Needed: the driving gear for a pool skimmer's intake roller, 20,000 a year.

Datum: the motor shaft's axis, x to port. The mating gear is of acetal, has 30 teeth, module 2, 20° pressure angle, and lies at x = 110 to 116 with its axis 60 mm away. The ratio is 1:1. The mating gear is dropped into mesh from above each time the owner replaces the basket, so the centres vary a little.

The shaft is 4 mm. A 2 × 12 mm cross pin passes through it at x = 117.6, and a clip on the shaft ends at x = 109.9. The motor's housing begins at x = 119.5.

Torque is 0.18 N m, 0.3 at peak, at 77 rpm. It runs wet with pool water, without grease.

A 1:1 ratio on 60 mm centres with module 2 fixes 30 teeth. I thin each tooth by 0.2 mm, for backlash when the basket sits slightly off. Peak tooth load is 0.3 / 0.03 = 10 N, which 6 mm of face width carries easily. Acetal moulds to size. Against a mate of acetal it wears faster than against nylon, but at 10 N and 0.24 m/s the pair can run wet without grease.

The torque should not rest on a press fit over a 4 mm shaft. The hub has a 2.05 mm slot for the cross pin in a bar of 6 × 16 mm. At peak each half of the pin pushes with about 0.3 / (2 × 0.004) = 38 N, or 5 MPa on the slot.

The gear sits between clip and pin with 0.15 mm of play, and the hub ends at x = 119, 0.5 mm short of the housing. A 2.5 mm web joins hub and rim, so no thick section sinks and distorts the teeth.

The part in build123d (millimetres):

```python
"""Pinion."""

import math
from build123d import *

SIDES = (1, -1)  # the two flanks of a tooth
PORT = (1, 0, 0)
STBD = (-1, 0, 0)
AFT = (0, 1, 0)
THIN = 2.5
BACKLASH = 0.2
GEAR_HUB = 9
MODULE = 2
PINION_TEETH = 30
GEAR_X = (110, 116)
DRIVE_PIN, DRIVE_PIN_X = (2, 12), 117.6  # crosses the motor's shaft and lies in a slot of the pinion


def tan(degrees):
    return math.tan(math.radians(degrees))


def span(pair):
    return pair[1] - pair[0]


def post(at, way, length, d, draft=0.6):
    """A round post or hole, d across where it starts, that narrows by its draft."""
    plane = Plane(at, z_dir=way)
    return Solid.make_cone(d / 2, d / 2 - length * tan(draft), length, plane) if draft else Solid.make_cylinder(d / 2, length, plane)


def block(at, way, length, wide, high, radius=0, draft=1):
    """A block that narrows by its draft. Wide lies along x (along y if the block runs along x); radius is one for all corners, or one for each end of high."""
    plane = Plane(at, x_dir=AFT if way[0] else PORT, z_dir=way)
    if draft < 0:
        grow = -length * tan(draft)
        radius = tuple(r + grow for r in radius)[::-1] if isinstance(radius, tuple) else radius and radius + grow
        return block(Vector(at) + Vector(way) * length, tuple(-w for w in way), length, wide + 2 * grow, high + 2 * grow, radius, -draft)
    with BuildPart() as solid:
        with BuildSketch(plane) as outline:
            Rectangle(wide, high)
            for end, r in zip((0, -1), radius if isinstance(radius, tuple) else (radius, radius)):
                if r:
                    fillet(outline.vertices().group_by(Axis.Y)[end], r)
        extrude(amount=length, taper=draft)
    return solid.part.solid()


def turned(profile, axis=Axis.Z):
    """A solid of revolution from points (radius, along the axis)."""
    across = Vector(AFT if axis.direction.X else PORT)
    return Solid.revolve(Face(Wire.make_polygon([axis.position + across * r + axis.direction * h for r, h in profile])), 360, axis)


def toothed_wheel(teeth):
    """A spur wheel about x with a web in its rim; a tooth stands on +y."""
    pitch = MODULE * teeth / 2
    base = pitch * math.cos(math.radians(20))

    def flank(r, k, side):
        pressure = math.acos(min(base / r, 1))
        angle = 2 * math.pi * k / teeth + side * ((math.pi / 2 - BACKLASH / MODULE) / teeth + tan(20) - math.radians(20) - math.tan(pressure) + pressure)
        return r * math.cos(angle), r * math.sin(angle)
    root, radii = pitch - 1.25 * MODULE, (pitch - 0.8 * MODULE, pitch, pitch + MODULE)
    with BuildPart() as wheel:
        with BuildSketch(Plane.YZ.offset(GEAR_X[0])):
            with BuildLine():
                for k in range(teeth):
                    for side in SIDES:
                        Line(flank(root, k, side), flank(radii[0], k, side))
                        ThreePointArc(*[flank(r, k, side) for r in radii])
                    Line(flank(radii[2], k, -1), flank(radii[2], k, 1))
                    Line(flank(root, k, 1), flank(root, k + 1, -1))
            make_face()
        extrude(amount=span(GEAR_X))
        add(turned([(7, GEAR_X[0]), (root - 2, GEAR_X[0]), (root - 2.2, GEAR_X[1] - THIN), (7.2, GEAR_X[1] - THIN)], Axis.X), mode=Mode.SUBTRACT)
    return wheel.part


def drive_pin_slot():
    return block((GEAR_X[0] + GEAR_HUB, 0, 0), STBD, GEAR_X[0] + GEAR_HUB - DRIVE_PIN_X + DRIVE_PIN[0] / 2 + 0.05, DRIVE_PIN[0] + 0.05, DRIVE_PIN[1] + 0.3, 0, 0)


with BuildPart() as pinion:
    add(toothed_wheel(PINION_TEETH))
    add(turned([(4.5, GEAR_X[0]), (8, GEAR_X[0]), (8, GEAR_X[1] - THIN), (4.6, GEAR_X[1] - THIN)], Axis.X), mode=Mode.SUBTRACT)
    add([post((GEAR_X[1], 0, 0), PORT, GEAR_HUB - span(GEAR_X), 9, 1), block((GEAR_X[1], 0, 0), PORT, GEAR_HUB - span(GEAR_X), DRIVE_PIN[0] + 4, DRIVE_PIN[1] + 4, 2)])
    add([post((GEAR_X[0], 0, 0), PORT, GEAR_HUB, 4.06, 0), drive_pin_slot()], mode=Mode.SUBTRACT)

result = pinion.part
```
